- Purpose: fixed to a tool plate, it traps a flanged nut on a piston rod, so that the rod can push and pull the plate but float a little sideways.
- Datum: the plate's rear face.
- Plate: a 28 mm seat, 9 mm deep, with an M6 countersunk screw coming through from the front.
- To be held inside, from front to rear: an acetal washer 1 mm thick, the nut's flange 22 mm across and 3 thick, a second such washer, a steel washer 1.5 thick, and a 24 x 1.2 circlip. The washers are for a 24 mm bore. End play: at most 0.4 mm.
- The nut ends 14 mm behind the datum, and a spanner 6 mm thick must reach it behind the cup.
- It must be possible to hold the cup while the M6 screw is driven.
- Force: 804 N, with knocks of 3 kN both ways.

Holding it against the M6 screw calls for flats, so the cup is turned from 30 mm hexagon bar. Free-cutting steel suits a part that is all turning; zinc plating protects it.

The front is turned to 27.8 mm to enter the plate's seat. The hexagon stops 0.5 mm short of the plate, so the cup always bears on its end face, where the pushing force goes. It stands 7 mm behind the plate, which leaves 7 mm of the nut open for the 6 mm spanner.

The bore is 24 mm and 10 deep. The circlip's groove is placed for 0.2 mm of room behind the stack, so the clip always seats; with 0.1 mm in the groove, end play is 0.3 mm. The groove is 25.2 mm across. Less the clip's gap of about 60°, its shoulder bears 3,000 / 39 mm² = 77 MPa at 3 kN. The floor is 6 mm thick, one diameter of M6 thread.

CAD program (FreeCAD, mm):

```python
"""Coupling cup. y = 0 is its rear rim, 7 mm behind the plate's rear face; y runs forward, into the plate's seat."""

import math

import FreeCAD as App
import Part
from FreeCAD import Vector

EDGE, FINE_EDGE = 0.5, 0.3  # lead-ins, and chamfers on thin walls
CUP_SEAT = (28, 9)
CUP_THREAD = 6
CUP_HEX, CUP_L, CUP_FLOOR, CUP_BORE, CUP_STAND_OFF, CUP_PLAY = 30, 16, 6, 24, 0.5, 0.2
CUP_CORNER = [(CUP_HEX / 2 - EDGE, 0), (CUP_HEX / 2 + 3, 2)]  # the hexagon's chamfer
CLIP_GROOVE = (25.2, 1.3)
THRUST_T = 1
SUPPORT_T = 1.5
FLOAT_COLLAR = (22, 3)
FLOAT_PLAY = 0.2  # at the end of the stack, so that the circlip always seats
CUP_ROOM = CUP_L - CUP_FLOOR
SUPPORT_AT = CUP_ROOM - 2 * THRUST_T - FLOAT_COLLAR[1] - SUPPORT_T  # from the cup's rim
CLIP_AT = SUPPORT_AT - FLOAT_PLAY  # the circlip's inner face


def step(d, start, end, lead=0.0, trail=0.0):
    """Points (radius, y) of one turned diameter, chamfered at its start and its end."""
    way = 1 if end > start else -1
    first = [(d / 2 - lead, start), (d / 2, start + way * abs(lead))] if lead else [(d / 2, start)]
    last = [(d / 2, end - way * abs(trail)), (d / 2 - trail, end)] if trail else [(d / 2, end)]
    return first + last


hex_l, groove = CUP_L - CUP_SEAT[1] - CUP_STAND_OFF, CLIP_AT - CLIP_GROOVE[1]

corner_r = CUP_HEX / 2 / math.cos(math.radians(30))
corners = [Vector(corner_r * math.cos(math.radians(a)), 0, corner_r * math.sin(math.radians(a)))
           for a in range(30, 390, 60)]
hexagon = Part.Face(Part.makePolygon(corners + corners[:1])).extrude(Vector(0, CUP_L, 0))

profile = [*CUP_CORNER, (CUP_CORNER[1][0], hex_l), *step(CUP_SEAT[0] - CUP_PLAY, hex_l, CUP_L, 0, EDGE),
           *step(CUP_THREAD, CUP_L, CUP_ROOM, -EDGE), *step(CUP_BORE, CUP_ROOM, CLIP_AT), *step(CLIP_GROOVE[0], CLIP_AT, groove),
           *step(CUP_BORE, groove, 0, 0, -FINE_EDGE)]
points = [Vector(r, y, 0) for r, y in profile]
turned = Part.Face(Part.makePolygon(points + points[:1])).revolve(Vector(0, 0, 0), Vector(0, 1, 0), 360)

result = hexagon.common(turned)
Part.show(result)
```
